Below the saw's table the blade's teeth must be enclosed down to the wheel hood, yet the guard has to come off for a blade change.

Reference: the blade's middle at the lower guide rollers' axes; x right, y back, z up. Blades are up to 16 mm wide, teeth forward.

- Hood: top at z = -55.5.
- Table: tilts about the line x = 0, z = 61, by 45 degrees right side down and 15 degrees left side down. Its 50 mm throat is closed by a plate whose underside is at z = 58 when level. Round the throat the table's rough cast underside is at z = 54, and a rib from left to right, its rear face at y = -41, reaches down to z = 41.
- Side rollers: 22 mm across, axes at x = -11.4 and 11.4, fronts at y = -1, central screw heads to y = -7. All move 5 mm forward.
- Thrust bearing: 30 mm across, at x = -12, z = -28. Its front can come to y = 0.3.
- Guide body: right flank at x = 7.7 to 7.9, leaning 1 degree, with M5 threads at y = 38 and 50, z = -16.

3,000 a year.

The guard is a channel round the teeth, open to the rear, so once two screws are out it draws 22 mm forward, clear of the teeth and just short of the table's rib, and then out to the right. It is cut from 1.2 mm DC01 sheet by laser, with every notch already in the blank, then folded twice and zinc plated.

Inside it is about 14 mm wide, and its front stands 16 mm ahead of the blade's middle, 8 mm from the widest blade's teeth. It runs from z = -54, 1.5 mm above the hood, to z = 52, 6 mm below the throat's plate and 2 mm below the table's rough underside. With its top at z = 54, level with that underside, the guard would have no clearance there when it is drawn forward, and could jam on the rough casting; letting it down onto the hood would gain only 1.5 mm. The right side's top is at z = 46.5: it passes 7.5 mm below the casting, and any lower it would only bare more of the teeth.

The right side ends 5.5 mm lower than the left, and the front slopes between them. At full height it would meet the table when that tilts 45 degrees to the right.

Both sides are notched for the rollers, with 2.5 mm to spare above and below, and deeper in the middle for the screw heads. The left side is also cut back for the thrust bearing. On the right an arm 10.5 mm high runs back to the guide body; that side is folded to the flank's 1 degree, so it lies flat.

CAD program (OpenSCAD, mm):

```openscad
// Lower blade guard. A channel round the teeth from the hood to the table, notched for the guide's bearings and bevelled for the table's tilt

$fn = 96;

DRAFT = 1;
LOWER_Z = 846;
BLADE_NOTCH = [150, 142];
HOOD_WALL = 3;
HOOD_PLAY = 1.5;
HOOD_SHELF = BLADE_NOTCH[1] + HOOD_PLAY + HOOD_WALL;
LOWER_GUIDE_Z = 1048;
ROLLER_FRONT = -1;
THRUST_RISE = 28;
HOLDER_FRONT = 33;
HOLDER_BACK = 56;
HOLDER_SIDE = 8;
HOLDER_EDGE = 1;
GUIDE_TRAVEL = 5;
GUARD_T = 1.2;
THUMB_BOSS_X = 14;
HOLDER_PARTING = HOLDER_BACK - HOLDER_EDGE - 0.5;
LOWER_GUARD_YS = [38, 50];
LOWER_GUARD_Z = -16;
LOWER_GUARD_FACE = -16;
LOWER_GUARD_LEFT = -7;
LOWER_GUARD_WING = 11;
ROLLER_GAP = 13.5;
ROLLER_HEAD_GAP = 6;
THRUST_GAP = 16.5;
LOWER_GUARD_ZS = [LOWER_Z + HOOD_SHELF + HOOD_PLAY - LOWER_GUIDE_Z, 52];  // from the hood to 2 below the table's rough underside
LOWER_GUARD_RIDGE = 1;
LOWER_GUARD_EAVES = 46.5;  // the right side's top, clear of the table at 45 degrees

SLOPE = tan(DRAFT);

low = LOWER_GUARD_ZS[0];
top = LOWER_GUARD_ZS[1];
face = LOWER_GUARD_FACE;
left = LOWER_GUARD_LEFT;
wing = LOWER_GUARD_WING;
gap = ROLLER_GAP;
arm_low = LOWER_GUARD_Z - 6;
arm_top = LOWER_GUARD_Z + 4.5;
arm_end = HOLDER_PARTING + 0.5;
sill = -THRUST_RISE - THRUST_GAP;
eaves = LOWER_GUARD_EAVES;
reach = ROLLER_FRONT - GUIDE_TRAVEL - 1;
head = ROLLER_HEAD_GAP;
lap = 1;  // overlap of the joined trimming prisms

window = [
    [reach, -gap, 2], [reach, -head, 1.5], [face + 3, -head, 2], [face + 3, head, 2],
    [reach, head, 1.5], [reach, gap, 2], [wing, gap, 3]
];

function holder_side(y) = HOLDER_SIDE - (HOLDER_PARTING - y) * SLOPE;

function unit(v) = v / norm(v);

// The arc that rounds corner p between its neighbours a and b
function rounded(a, p, b, radius) =
    let (
        u = unit(a - p),
        v = unit(b - p),
        half = acos(u * v) / 2,
        centre = p + unit(u + v) * radius / sin(half),
        from = p + u * radius / tan(half) - centre,
        start = atan2(from[1], from[0]),
        turn = u[1] * v[0] - u[0] * v[1] > 0 ? 1 : -1,
        sweep = turn * (180 - 2 * half),
        steps = ceil(abs(sweep) * $fn / 360)
    )
    [for (i = [0:steps]) centre + radius * [cos(start + sweep * i / steps), sin(start + sweep * i / steps)]];

function xy(corner) = [corner[0], corner[1]];

// A face through corners [u, v] or [u, v, radius]
module outline(corners) {
    n = len(corners);
    polygon([
        for (i = [0:n - 1])
            let (p = corners[i])
            each len(p) == 3
                ? rounded(xy(corners[(i + n - 1) % n]), xy(p), xy(corners[(i + 1) % n]), p[2])
                : [p]
    ]);
}

// Extrudes a (y, z) sketch along x
module prism_x(start, end) {
    translate([start, 0, 0])
        rotate([90, 0, 90])
            linear_extrude(end - start)
                children();
}

// Extrudes an (x, z) sketch along y
module prism_y(start, end) {
    translate([0, end, 0])
        rotate([90, 0, 0])
            linear_extrude(end - start)
                children();
}

module channel() {
    outline([
        [left, HOLDER_BACK],
        [left, face, GUARD_T],
        [holder_side(face), face, GUARD_T],
        [holder_side(HOLDER_BACK), HOLDER_BACK]
    ]);
}

module bent_sheet() {
    translate([0, 0, low])
        linear_extrude(top - low)
            difference() {
                offset(r = GUARD_T) channel();
                channel();
            }
}

module trim() {
    // right side, with the arm to the holder
    prism_x(-lap, THUMB_BOSS_X)
        outline(concat(
            [
                [face - 2, low], [wing, low, 3], [wing, sill, 3],
                [HOLDER_FRONT, arm_low, 3], [arm_end, arm_low, 3], [arm_end, arm_top, 3],
                [HOLDER_FRONT, arm_top, 1.5], [HOLDER_FRONT - 2, -gap, 1.5]
            ],
            window,
            [[wing, eaves, 3], [face - 2, eaves]]
        ));

    // left side
    prism_x(-THUMB_BOSS_X, 0)
        outline(concat(
            [
                [face - 2, low], [wing, low, 3], [wing, sill, 3],
                [ROLLER_FRONT, sill, 2], [ROLLER_FRONT, -gap, 2]
            ],
            window,
            [[wing, top, 3], [face - 2, top]]
        ));

    // bevel under the tilted table
    prism_y(face - 2, face + 1)
        polygon([
            [-lap, eaves - lap], [LOWER_GUARD_RIDGE + 3, eaves - lap],
            [LOWER_GUARD_RIDGE + 3, eaves], [LOWER_GUARD_RIDGE, top], [-lap, top]
        ]);
}

difference() {
    intersection() {
        bent_sheet();
        union() trim();
    }
    for (y = LOWER_GUARD_YS)
        translate([holder_side(y), y, LOWER_GUARD_Z])
            rotate([0, 90, -DRAFT])
                cylinder(d = 5.5, h = 4 * GUARD_T, center = true);
}
```
